This link carries 30 A from a switch's fixed contact, below it, to a fuse clip on top. It lies on a moulded pad 22 mm wide, and all places run along the pad's centreline from the contact's middle. The contact hangs in a pocket 15.7 mm wide and 14.8 mm long, which the link has to close against arc gas. A 4.2 mm tapping screw is at 13 mm, and the clip, 14 mm wide along the line, is centred at 25 mm. Contact and clip each have two 2.5 mm rivets, 3.2 mm before and behind their middles. A recess in the pad, 5.2 mm wide and 2.5 mm deep, runs from 19 to 31 mm and takes the heads of the clip's rivets. The pad starts at -10 mm; at 32.3 mm two fuse stops begin, 15 mm apart, one on either side of the line. Stay under 3.5 A/mm² in a dry indoor enclosure. Three per switch come to 12,000 a year.

Nothing here calls for a bend, so the strap is a flat copper blank, 2 mm thick, pierced and cut in one die and then tinned. The 12,000 a year justify the tool.

Its width comes from the pocket rather than the current. At 18 mm it covers the 15.7 mm opening by just over 1 mm on each side, and it starts 1.6 mm before the pocket's end. The weakest section, at the 4.8 mm screw hole, then carries only 30 / 26.4 = 1.1 A/mm².

The far end runs to 32.6 mm, so the fuse clip is supported over its full 14 mm. That is 0.3 mm past the front of the fuse stops, and square corners would hit them; the 4 mm corner radius lets the end pass between.

One screw is enough, because the contact riveted underneath sits in its pocket and keeps the strap from turning. The screw lies between the two rivet pairs, close to both contact and clip.

CAD program (OpenSCAD, mm):

```openscad
// Load strap. y runs along the line; the contact's middle, the brief's zero, is at y = 63 (LOAD_Y).
// The underside, on the pad, is z = 0.

$fn = 96;

MEDIUM = 2;
SMALL_HOLE = 2.6;
RIVET_PAIR = [-3.2, 3.2];
TAPPING_HOLE = 4.8;
STRAP = 14;
FUSE_LENGTH = 127;
FUSE_Y = 31;
FERRULE = 13;
CLIP_Y = [for (side = [1, -1]) FUSE_Y + side * (FUSE_LENGTH - FERRULE) / 2];
LINK_SCREW_Y = 76;
AXIS = [56, 72];
LOAD_Y = AXIS.x + STRAP / 2;
eps = 0.01;

module oblong(x0, x1, y0, y1, r) {
    offset(r) offset(delta = -r)
        translate([x0, y0]) square([x1 - x0, y1 - y0]);
}

module holes(points, d, depth) {
    for (p = points)
        translate([p.x, p.y, -eps]) cylinder(d = d, h = depth + 2 * eps);
}

difference() {
    linear_extrude(MEDIUM)
        oblong(-STRAP / 2 - 2, STRAP / 2 + 2, LOAD_Y - 9, CLIP_Y[0] + 7.6, 4);
    holes([for (y = [LOAD_Y, CLIP_Y[0]], v = RIVET_PAIR) [0, y + v]], SMALL_HOLE, MEDIUM);
    holes([[0, LINK_SCREW_Y]], TAPPING_HOLE, MEDIUM);
}
```
